A pocket quadcopter's battery sits in a box under its body. This part closes the box from below and carries the battery. Sizes are in mm from the body's centre, with the ground at z 0.

- The box ends at z 3.4, 22 × 28 outside with corners of radius 1.4, and 20.2 × 26.2 inside.
- The cell is 17 wide, 25 long and 7.5 high, with edges rounded by 1, and its underside must lie at z 1.65. It spans y -12.3 to 12.7. The front 2 of that, toward -y, is only a terrace for its protection board, with its underside at z 4.15. Foam presses the cell down.
- The body's deck, top face z 11.4, has two openings for holding the part: x 8.35 to 10.05 on either side, y ±2.1.
- A screwdriver can reach in through slots in the box's sides, 1.2 wide at y 0, up to z 8.4.
- It must clear the ground, and survive falls from 1.5 m.
- It comes off for battery changes, without loose fasteners.
- The mould opens straight.
- 200,000 are needed a year.

The floor has to hold a battery through falls and still come off, so it is a tray with two long snap hooks, injection moulded in ABS. Walls of 1.05 mm put its underside at z 0.6 and the cell at z 1.65.

The hooks rise beside the cell to the deck's openings, where barbs reach out 0.4 mm over the edge. They bend about 0.42 mm on the way in. With some 10 mm of free length and 1.05 mm of thickness, the strain is 1.5 × 1.05 × 0.42 / 10² = 0.7%, which ABS bears repeatedly. A gap of about 0.4 mm to the cell leaves room for that bend, which is smaller beside the cell than at the barbs.

The barbs are 2.4 mm wide, twice the screwdriver slots, so they ride over them instead of catching. The floor is notched below each barb, so that mould steel can form its underside without a slide. Four spigots centre the tray in the box's corners.

The part in CadQuery (millimetres):

```python
"""Belly floor."""

import math
import cadquery as cq

WALL = 0.9  # of the battery box
LINK_WALL = 1.05  # of this floor, which takes the knocks
DRAFT = 0.6
SHUT_OFF = 3.5  # draft where steel shuts on steel
PLAY = 0.1
CATCH_PLAY = 0.2  # along a catch, so that it still drops in when both pieces stray
BLEND, ROOT_R = 0.3, 0.5  # in inside corners, and at the roots that bend in a crash
FLOOR_Z = 0.6
CHIN_Z = 2.4
BELLY_Z = 3.4
DECK_Z = 11.4
BELLY_W, BELLY_L, BELLY_R = 22, 28, 1.4
CHIN_Y, FLOOR_EDGE_R = -9.8, 1.2
LEAD_IN = 0.3
HOOK_W = 3.6
HOOK_X = 10
HOOK_Z = DECK_Z + CATCH_PLAY
HOOK_TOP = 13
BARB_W = 2.4
BARB_OUT = 0.45
SPIGOT_W, SPIGOT_L, SPIGOT_TOP = 1.2, 2.4, 4.6
LEAN = math.tan(math.radians(DRAFT))
SHUT_LEAN = math.tan(math.radians(SHUT_OFF))
HOOK_ROOT_X = HOOK_X - (HOOK_Z - FLOOR_Z) * LEAN


def drafted(width, length, z_wide, z_narrow, at=(0, 0), draft=DRAFT, radius=0):
    """A block that has its size at z_wide and narrows toward z_narrow."""
    less = abs(z_narrow - z_wide) * math.tan(math.radians(draft))
    wide = cq.Sketch().rect(width, length)
    narrow = cq.Sketch().rect(width - 2 * less, length - 2 * less)
    if radius:
        wide = wide.vertices().fillet(radius).reset()
        narrow = narrow.vertices().fillet(radius - less).reset()
    return (
        cq.Workplane("XY", origin=(at[0], at[1], z_wide))
        .placeSketch(wide, narrow.moved(cq.Location((0, 0, z_narrow - z_wide))))
        .loft(ruled=True)
    )


def floor_body(wall=0, top=BELLY_Z):
    """The belly floor with its sloping chin: its outside, or the room a wall further in."""
    chin = cq.Plane((0, CHIN_Y, FLOOR_Z), (1, 0, 0), (0, CHIN_Z - FLOOR_Z, BELLY_L / 2 + CHIN_Y))
    below_chin = cq.Workplane(chin).workplane(offset=wall).rect(2 * BELLY_L, 2 * BELLY_L).extrude(-BELLY_L)
    return (
        cq.Workplane("XY", origin=(0, 0, FLOOR_Z + wall))
        .rect(BELLY_W - 2 * wall, BELLY_L - 2 * wall)
        .extrude(top - FLOOR_Z - wall)
        .edges("|Z")
        .fillet(BELLY_R - wall)
        .faces("<Z")
        .edges()
        .fillet(max(FLOOR_EDGE_R - wall, BLEND))
        .cut(below_chin)
    )


def barb_window():
    """The way by which the mould reaches the underside of a hook's barb."""
    reach = 4
    window = drafted(2 * reach, BARB_W + PLAY + 2 * (HOOK_Z - FLOOR_Z) * SHUT_LEAN, FLOOR_Z, HOOK_Z, at=(HOOK_ROOT_X, 0), draft=SHUT_OFF)
    return window.intersect(drafted(2 * reach, 2 * HOOK_W, FLOOR_Z, HOOK_Z, at=(HOOK_ROOT_X + reach, 0)))


def make_belly_floor():
    inner_x, root_z = HOOK_ROOT_X - LINK_WALL, FLOOR_Z + LINK_WALL
    stem = (
        cq.Sketch()
        .polygon([
            (inner_x - 1, FLOOR_Z), (HOOK_ROOT_X, FLOOR_Z), (HOOK_X, HOOK_Z), (HOOK_X - PLAY, HOOK_TOP), (HOOK_X - LINK_WALL + PLAY / 2, HOOK_TOP),
            (inner_x, root_z), (inner_x - 1, root_z), (inner_x - 1, FLOOR_Z),
        ])
        .vertices(cq.selectors.NearestToPointSelector((inner_x, root_z, 0)))
        .fillet(ROOT_R)
        .reset()
    )
    barb = (
        cq.Workplane("XZ")
        .polyline([(HOOK_X - LEAD_IN, HOOK_Z), (HOOK_X + BARB_OUT, HOOK_Z), (HOOK_X + BARB_OUT, HOOK_Z + LEAD_IN), (HOOK_X - PLAY, HOOK_TOP), (HOOK_X - LEAD_IN, HOOK_TOP)])
        .close()
        .extrude(BARB_W / 2, both=True)
    )
    hook = (
        cq.Workplane("XZ")
        .placeSketch(stem)
        .extrude(HOOK_W, both=True)
        .intersect(drafted(2 * BELLY_W, HOOK_W + 2 * PLAY, FLOOR_Z, HOOK_TOP))
        .union(barb)
    )

    # they centre it in the corners of the belly box
    spigot = drafted(SPIGOT_W, SPIGOT_L, FLOOR_Z, SPIGOT_TOP, radius=0.45).val()
    spigots = (
        cq.Workplane("XY")
        .rarray(BELLY_W - 2 * WALL - SPIGOT_W - PLAY, BELLY_L - 2 * WALL - SPIGOT_L - PLAY, 2, 2)
        .eachpoint(lambda loc: spigot.moved(loc))
        .combine()
        .intersect(floor_body(LINK_WALL / 2, 2 * BELLY_Z))
    )

    floor = floor_body().cut(floor_body(LINK_WALL, 2 * BELLY_Z)).union(spigots)
    window = barb_window()
    for angle in (0, 180):
        floor = floor.cut(window.rotate((0, 0, 0), (0, 0, 1), angle))
        floor = floor.union(hook.rotate((0, 0, 0), (0, 0, 1), angle))
    return floor


result = make_belly_floor()
```
